- The lower shell of a prosthetic thumb, round its drive. It carries the thumb tip.
- Datum: the drive screw's axis is z, to the tip; z = 0 at the pivot; -x is the gripping side.
- Metal frame: 13 mm square up to z = 31. A spine 4 mm wide beside the motor reaches z = 50.5, with 2 mm cross holes at (x, z) = (8.6, 34) and (8.4, 48) for pins 16 mm long.
- Gear motor: 12 mm diameter to z = 38, then 10 mm to z = 65. It must carry no grip load. At its end, from z = 62, a cable outlet 6 mm wide stands out to x = -7.6. Its 2.5 mm lead leaves there, at x = -6.8, and runs back to the palm.
- A fork 9 mm wide swings at x = 9.5, z = 26, on a 2.5 mm pin that is put in through the shell.
- Thumb tip: starts at z = 60.5, tilted 23° toward -x. Bore 18.3 mm, 8.3 deep, bevelled on the gripping side; held by a 1.6 mm tapping screw.
- Rubber gaiter: glued round the shell, up to 4.8 mm below the tip. It covers the slots and pin holes there.
- Load: 36 N at z = 80, along x.
- Sweat, knocks. 80 a year.

The grip must pass from tip to frame without touching the motor. So the shell is pinned to the spine at two places, and its bores clear the motor by 0.3 mm at the gearhead and 0.4 mm beyond.

The pins are 14 mm apart. With 36 N acting 32 mm above the upper one, the lower pin takes 36 x 32 / 14 = 82 N and the upper 118 N. Spread over 11.8 mm of nylon on a 2 mm pin, that is 5 MPa, which printed PA12 carries easily. The many pockets round frame, fork and spine would be hard to mould and cost nothing extra in sintering.

At the top an 18 mm spigot, 8 mm long, takes the tip. The motor's end reaches into it, which keeps the thumb short. A bevel on its gripping side matches the tip's bore, where the thumb gets thin.

The lead's channel breaks through the spigot's foot on the gripping side, 6.8 mm wide and up to 2.6 mm high. There is no room for a wall: the motor's cable outlet passes there when the shell is slid on, and its corners reach 0.1 mm beyond the spigot. Through a dry seam, sweat would get to the motor. So the shell's end face gets a 1 mm bead of silicone all round, outside that opening, before the tip goes on; the face is still over 1.5 mm wide there. The tip screw's hole runs on into the motor's bore too, so the screw gets a dab of silicone under its head. Both are renewed whenever the tip has been off.

The lead has its own channel, 6.8 mm wide, down the gripping side, and a 2.5 mm clip at the bottom.

The model, in build123d:

```python
"""Thumb body. Pinned to the frame's spine, and clear of the gear motor.

The brief's datum is LEAN: here the pivot lies at x = 18, z = 28, and the drive screw's axis leans 38 degrees toward +x.
"""

import math
from bisect import bisect
from functools import cache
from itertools import accumulate
from build123d import *

PRINT_PLAY = 0.25
GEARHEAD_D = 12
GEARHEAD_L = 7
MOTOR_D = 10
MOTOR_L = 24
ENCODER_L = 3
MOTOR_END = -GEARHEAD_L - MOTOR_L - ENCODER_L
TRUNNION = (18, 28)
THUMB_LEAN = 38
WISHBONE_EYE = (9.5, 26)
FORK_W = 9
LUG_W = 4
FRAME_W = 13
FRAME_END = 31
SPINE_BACK = 10.4
SPINE_KNEE = 42
SPINE_END = 50.5
SPINE_PINS = [(8.6, 34), (8.4, 48)]
LEAD_D = 2.5
THUMB_CLIP = (-8.8, 0, 24.5)
THUMB = [(36, 9.5, 39, -11, 11, 2.8), (50, 21, 50, -11.3, 11.3, 2.8), (63, 31.5, 60, -11.5, 11.5, 2.6),
         (72, 39.5, 67, -11.6, 11.6, 2.4), (82, 46.5, 72, -11.6, 11.6, 2.3), (92, 50.5, 73.5, -11, 11, 2.3),
         (103, 52, 72.5, -10.4, 10.4, 2.3), (109, 53.5, 71.5, -9.5, 9.5, 2.2), (113.5, 55.5, 70, -7.3, 7.3, 2.1),
         (116.5, 59, 67, -4, 4, 2), (117.5, 62, 64, -1, 1, 2)]
THUMB_SEAM, SEAM_LEAN, SPLIT_ANGLE, CUFF, THUMB_SHELL_START = (55.5, 75.5), 15, -20, -4.8, 22
TIP_SPIGOT_D, TIP_SPIGOT_L, THUMB_SCREW_ANGLE, THUMB_SCREW_Z, THUMB_SCREW_SEAT = 18, 8, 47, 3.4, 10.4
TIP_SPIGOT_BEVEL = (1.5, 3.5)  # across and along the spigot
LEAN = Pos(TRUNNION[0], 0, TRUNNION[1]) * Rot(0, THUMB_LEAN, 0)
SEAM = Pos(THUMB_SEAM[0], 0, THUMB_SEAM[1]) * Rot(0, SEAM_LEAN, 0)
THUMB_SCREW = SEAM * Rot(0, 0, THUMB_SCREW_ANGLE) * Pos(THUMB_SCREW_SEAT, 0, THUMB_SCREW_Z) * Rot(0, 90, 0)
CUT = Mode.SUBTRACT


def outline(corners, plane=Plane.XZ):
    """A sketch through corners (a, b) or (a, b, radius)."""
    with BuildSketch() as sketch:
        with BuildLine():
            Polyline([c[:2] for c in corners], close=True)
        make_face()
        for corner in corners:
            if len(corner) > 2:
                fillet(sketch.vertices().sort_by_distance((*corner[:2], 0))[0], corner[2])
    face = sketch.face()
    return plane * (face if face.normal_at().Z > 0 else -face)


def across(corners, y0, y1):
    """A side outline (x, z), drawn out from y0 to y1."""
    return Solid.extrude(outline(corners, Plane.XZ.offset(-y0)), (0, y1 - y0, 0))


def block(x0, x1, y0, y1, z0, z1):
    return Solid.make_box(abs(x1 - x0), abs(y1 - y0), abs(z1 - z0), Plane((min(x0, x1), min(y0, y1), min(z0, z1))))


def rod(d, start, end):
    way = Vector(end) - Vector(start)
    return Solid.make_cylinder(d / 2, way.length, Plane(start, z_dir=way))


def rod_y(d, at, y0=-30, y1=30):
    return rod(d, (at[0], y0, at[1]), (at[0], y1, at[1]))


def rod_z(d, z0, z1, at=(0, 0)):
    return rod(d, (*at, z0), (*at, z1))


def polar(r, angle):
    return r * math.cos(math.radians(angle)), r * math.sin(math.radians(angle))


def eased(rows, knots, s):
    """The row at s on curves that pass through the rows at their knots and never overshoot them."""
    rates = [[(v - u) / (t1 - t0) for u, v in zip(a, b)] for a, b, t0, t1 in zip(rows, rows[1:], knots, knots[1:])]
    inner = [[2 * p * q / (p + q) if p * q > 0 else 0 for p, q in zip(a, b)] for a, b in zip(rates, rates[1:])]
    slopes = [rates[0], *inner, rates[-1]]
    k = min(max(bisect(knots, s) - 1, 0), len(rows) - 2)
    h = knots[k + 1] - knots[k]
    t = (s - knots[k]) / h
    return [(1 - t) ** 2 * ((1 + 2 * t) * a + t * h * p) + t * t * ((3 - 2 * t) * b + (t - 1) * h * q)
            for a, b, p, q in zip(rows[k], rows[k + 1], slopes[k], slopes[k + 1])]


def even(rows, count):
    """So many rows at even steps along the surface."""
    steps = [math.hypot(b[0] - a[0], max(abs(v - u) for u, v in zip(a[1:5], b[1:5]))) for a, b in zip(rows, rows[1:])]
    knots = [0, *accumulate(steps)]
    return [eased(rows, knots, knots[-1] * k / (count - 1)) for k in range(count)]


def loop(points):
    return Wire([Edge.make_spline([Vector(p) for p in points], periodic=True, parameters=list(range(len(points) + 1)))])


def section(row, inset=0.0, count=32):
    z, x0, x1, y0, y1, fullness, cupping = (*row, 0)[:7]
    fine = []
    for degree in range(361):
        u, v = polar(1, degree)
        size = (abs(u) ** fullness + abs(v) ** fullness) ** (1 / fullness)
        x, y = u / size * ((x1 - x0) / 2 - inset), v / size * ((y1 - y0) / 2 - inset)
        fine.append(((x0 + x1) / 2 + x - cupping * max(2 * y / (y1 - y0), 0) ** 2, (y0 + y1) / 2 + y, z))
    run = [0, *accumulate(map(math.dist, fine, fine[1:]))]
    points = []
    for k in range(count):
        s = run[-1] * ((k + 3) % count) / count
        i = bisect(run, s) - 1
        points.append([a + (b - a) * (s - run[i]) / (run[i + 1] - run[i]) for a, b in zip(fine[i], fine[i + 1])])
    return loop(points)


def body(rows, inset=0.0):
    """A smooth solid along z through the rows, so far inside them."""
    return Solid.make_loft([section(row, inset) for row in even(rows, 18)])


@cache
def thumb_skin():
    return body(THUMB)


def spine(play=0.0):
    """The corners of the frame's spine, from its back round to the motor's side."""
    x, z = WISHBONE_EYE
    return [(x + 3 + play, FRAME_END, 3), (SPINE_BACK + play, SPINE_KNEE, 3), (SPINE_BACK + play, SPINE_END + play, 1.5),
            (FRAME_W / 2 - play, SPINE_END + play, 1.5)]


def spigot_bevel(play=0):
    """Taken off the spigot and left in the tip's bore, where the thumb narrows toward its pad."""
    x, top = -TIP_SPIGOT_D / 2 - play, TIP_SPIGOT_L + 2 * play
    inward, along = TIP_SPIGOT_BEVEL
    return across([(x - inward, top - 2 * along), (x + inward, top), (x - inward, top)], -10, 10)


def dowel(d, length, edge=None):
    with BuildPart() as pin:
        Cylinder(d / 2, length, align=(Align.CENTER, Align.CENTER, Align.MIN))
        chamfer(pin.edges().filter_by(GeomType.CIRCLE), edge or d / 10)
    return pin.part


half, slot = FRAME_W / 2 + 0.15, LUG_W / 2 + 0.1
with BuildPart() as shell:
    add(thumb_skin())
    add([SEAM * block(-40, 40, -20, 20, 0, 60), LEAN * block(-40, 40, -20, 20, -20, THUMB_SHELL_START)], mode=CUT)
    split = SEAM * Rot(0, 0, SPLIT_ANGLE) * block(0, 20, -0.25, 0.25, CUFF, 1)
    add(split - Pos(-0.4, 0, 0) * thumb_skin(), mode=CUT)  # shallow groove from the gaiter's edge up to the tip
    add(SEAM * (Pos(0, 0, -1) * dowel(TIP_SPIGOT_D, TIP_SPIGOT_L + 1, 0.6) - spigot_bevel()))
    add(LEAN * block(-half, half, -half, half, 0, FRAME_END + 0.1), mode=CUT)
    add(LEAN * block(0, 20, -FORK_W / 2 - 0.3, FORK_W / 2 + 0.3, 0, FRAME_END + 0.1), mode=CUT)
    add(LEAN * across([*spine(0.15)[:-1], (0, SPINE_END + 0.15), (0, WISHBONE_EYE[1]), (15, WISHBONE_EYE[1])], -slot, slot), mode=CUT)
    add(LEAN * block(0, 20, -slot, slot, 0, SPINE_KNEE), mode=CUT)
    add([LEAN * rod_y(2, at) for at in SPINE_PINS], mode=CUT)
    add(LEAN * rod_z(GEARHEAD_D + 0.6, 0, FRAME_END + GEARHEAD_L + 1), mode=CUT)
    add(LEAN * rod_z(MOTOR_D + 0.8, 0, FRAME_END - MOTOR_END + 0.6), mode=CUT)
    # the channel opens at the spigot's foot, so the tip's seam is sealed with silicone
    channel = [(0, 0), (-7.9, 0), (-7.9, 27), (-10, 27), (-10, 30), (-9, 41), (-8.4, 52), (-8.4, 65.6), (0, 65.6)]
    add([LEAN * across(channel, -3.4, 3.4), LEAN * rod_z(LEAD_D, 0, 28, THUMB_CLIP[:2])], mode=CUT)  # the lead's way and clip
    add([LEAN * rod_y(2.5 + PRINT_PLAY, WISHBONE_EYE), THUMB_SCREW * rod_z(1.25, -6, 0)], mode=CUT)

result = shell.part
```
